Design the right-hand propeller for the ducted thrusters of a small underwater vehicle.

Datum: z runs along the axis from the thruster's cable end toward the outlet.

- It sits on a driven rotor: 45 mm in diameter up to z = 154, 39 mm up to a flat face at z = 163.7, then an 18 mm boss up to z = 179.7.
- The face has three M3 threads, 5 mm deep, on a 13.5 mm radius at 60, 180 and 300 degrees.
- Nothing may stand beyond the boss, where a thrust washer runs.
- The duct's bore is 102.5 mm at z = 160 and widens slowly toward the outlet.
- It takes 0.68 N m at 3,200 rpm, with peaks of 0.9 N m, and a thrust of up to 90 N. It runs both ways.
- Fresh and salt water, with grit and weed.
- 180 a year, and a mirrored version is needed too; there is no money for a mould.

Two hands and no mould lead to powder-printed PA12, which can make twisted blades and hub in one piece.

The diameter is 99 mm, about 1.7 mm clear of the duct all round. A pitch of 85 mm should take the 0.68 N m at 3,200 rpm; that is an estimate to be tested. The three blades widen to about 42 mm and keep that out to the tip, and their elliptic sections work alike in both directions.

Blades thin from 4.5 mm inside the hub to 2.4 mm at the tip. With 30 N on each, acting at about 35 mm radius, the section at the hub carries 30 × 12.5 / 42 mm³ = 9 MPa.

The hub slips over the rotor's 39 mm step and 18 mm boss with 0.3 mm of play for the printed surface, and lands on the flat face. Its outside continues the rotor's 45 mm and narrows to 36 mm. The screws lie between the blades, with their heads in shallow pockets. The hub ends at z = 177.5, short of the washer.

The model, in build123d:

```python
"""Right propeller."""

import functools
import math
from build123d import *

CLEAR = {1.6: 1.8, 2: 2.4, 3: 3.4, 4: 4.5, 5: 5.5, 6: 6.6, 10: 10.5}
EDGE = 0.5  # lead-in chamfer
CUP_END = 156
AXLE_FLANGE_T = 1.5
END_PLAY = 0.2
BUSH_T = 1
BELL_D = 45
BELL_STEP = 39
BELL_STEP_Z = 154
BELL_BOSS = 18
BELL_FLOOR = CUP_END + AXLE_FLANGE_T + END_PLAY + BUSH_T
BELL_TOP = BELL_FLOOR + 5
PROP_D, PROP_PITCH, PROP_BLADES, PROP_Z, PROP_END, PROP_NOSE = 99, 85, 3, 165, 177.5, 36
PROP_SCREW_R, PROP_SCREW_Z, PROP_SCREW_POCKET = 13.5, 175, 6
BLADE_ROWS = ((14, 20, 4.5), (26, 32, 3.6), (37, 42, 3), (51, 42, 2.4))  # radius, chord, thickness
PRINT_PLAY = 0.3


def outline(*corners):
    """A closed sketch through corners (x, y) or (x, y, radius)."""
    with BuildSketch() as sketch:
        Polygon(*[c[:2] for c in corners], align=None)
        for x, y, radius in (c for c in corners if len(c) > 2):
            fillet(sketch.vertices().sort_by_distance((x, y, 0))[0], radius)
    return sketch.sketch


def half_section(*corners):
    """The half section of a turned piece through corners (diameter, z) or (diameter, z, chamfer)."""
    with BuildSketch() as sketch:
        Polygon(*[(c[0] / 2, c[1]) for c in corners], align=None)
        for d, z, size in (c for c in corners if len(c) > 2):
            chamfer(sketch.vertices().sort_by_distance((d / 2, z, 0))[0], size)
    return Plane.XZ * sketch.sketch


def ring(radius, z, count, start=0):
    return [Rot(0, 0, start + k * 360 / count) * Pos(radius, 0, z) for k in range(count)]


def blade():
    with BuildPart() as wing:
        for radius, chord, thickness in BLADE_ROWS:
            with BuildSketch(Plane.YZ.offset(radius)):
                Ellipse(chord / 2, thickness / 2, rotation=math.degrees(math.atan2(PROP_PITCH, 2 * math.pi * radius)))
        loft()
        Cylinder(PROP_D / 2, PROP_PITCH, rotation=(0, 0, 180), mode=Mode.INTERSECT)
    return wing.part


@functools.cache
def make_right_propeller():
    start = BELL_STEP_Z + PRINT_PLAY
    hub = outline((0, start), (BELL_D / 2, start), (BELL_D / 2, PROP_Z, 25), (PROP_NOSE / 2, PROP_END), (0, PROP_END))
    skirt, boss = BELL_STEP + PRINT_PLAY, BELL_BOSS + PRINT_PLAY
    with BuildPart() as propeller:
        revolve(Rot(0, 0, 180) * (Plane.XZ * hub), Axis.Z)
        with Locations(*ring(0, PROP_Z, PROP_BLADES)):
            add(blade())
        revolve(half_section((0, start), (skirt + 1, start), (skirt, start + EDGE), (skirt, BELL_TOP), (boss + 1, BELL_TOP), (boss, BELL_TOP + EDGE), (boss, PROP_END), (0, PROP_END)), Axis.Z, mode=Mode.SUBTRACT)
        with Locations(*ring(PROP_SCREW_R, PROP_END, PROP_BLADES, 60)):
            CounterBoreHole(CLEAR[3] / 2, PROP_SCREW_POCKET / 2, PROP_END - PROP_SCREW_Z)
    return propeller.part


result = make_right_propeller()
```
